This is the anvil on which a 20 mm coin cell lies while a press rolls its rim shut. Heights are from the top of the die block that carries it.
- Die block: a seat 16 H7, 8.5 deep, with a 0.5 chamfer at its mouth and a clamping screw in its side wall. The block's top takes the force.
- The cell lies at height 43.5.
- Upper die: its cavity, 20.1 across, comes down over the anvil's top by up to 3.5 mm.
- A sprung ring with a 20 mm bore slides on the anvil between heights 13 and 43.
- The ring's spring, 25.8 inside and 29 outside, stands at height 12.
- A height sleeve with an M32x0.75 internal thread screws on below the spring. Raised by up to 2.6 mm, it can carry the full force.
- Force: 13.2 kN in use, 15.8 kN if the controls fail.
- Electrolyte is wiped off with alcohol.
- Make 300 a year.

Two duties meet here: a hard, smooth stem for the cell and the sliding ring, and a thread that must not be brittle. 100Cr6 allows both in one turned piece. Only the stem is induction-hardened to 60 HRC, starting 1 mm above the foot, where the ring's travel ends, and then ground. The thread lies 6 mm further out and stays soft.

The stem is 19.92 across. That leaves 0.09 a side in the upper die's cavity and 0.04 in the ring. At 15.8 kN it carries 15,800 / (π × 9.96²) = 51 MPa.

The foot is 12 high with the M32x0.75 thread outside, and its top is the spring's seat. With the sleeve raised 2.6 mm, about 8.9 mm of thread still engages. Counting half of that in shear gives 15,800 / (π × 32 × 4.45) = 35 MPa.

The spigot is 8 long in an 8.5 seat, so it only centres and the wide foot bears on the block. Radii of 0.5 ease the corners at both ends of the foot.

CAD program (CadQuery, mm):

```python
"""Lower die core."""

import cadquery as cq

EDGE, FINE_EDGE = 0.5, 0.3  # broken edges of machined pieces
ROOT_R = 0.5  # inside corners of hardened pieces
SLIP = 0.03  # play of a spigot in its H7 seat
CORE_D = 19.92
NEST_H = 1.5
SLEEVE_H = 40
RING_PROUD = 5
SLEEVE_THREAD = 32
CORE_SPIGOT_D = 16
CORE_SPIGOT_L = 8
CORE_FOOT_H = 12
CORE_H = SLEEVE_H + RING_PROUD - NEST_H

spigot = cq.Workplane("XY").circle((CORE_SPIGOT_D - SLIP) / 2).extrude(-CORE_SPIGOT_L).faces("<Z").chamfer(EDGE)
foot = cq.Workplane("XY").circle(SLEEVE_THREAD / 2).extrude(CORE_FOOT_H).faces("<Z or >Z").chamfer(EDGE)  # M32x0.75 for the height sleeve
post = cq.Workplane("XY").circle(CORE_D / 2).extrude(CORE_H).faces(">Z").chamfer(FINE_EDGE)

core = foot.union(spigot).union(post)

# inside corners, where the spigot and the post meet the foot
r = CORE_D / 2 + 1
roots = cq.selectors.BoxSelector((-r, -r, -1), (r, r, CORE_FOOT_H + 1), boundingbox=True)
result = core.edges(roots).fillet(ROOT_R)
```
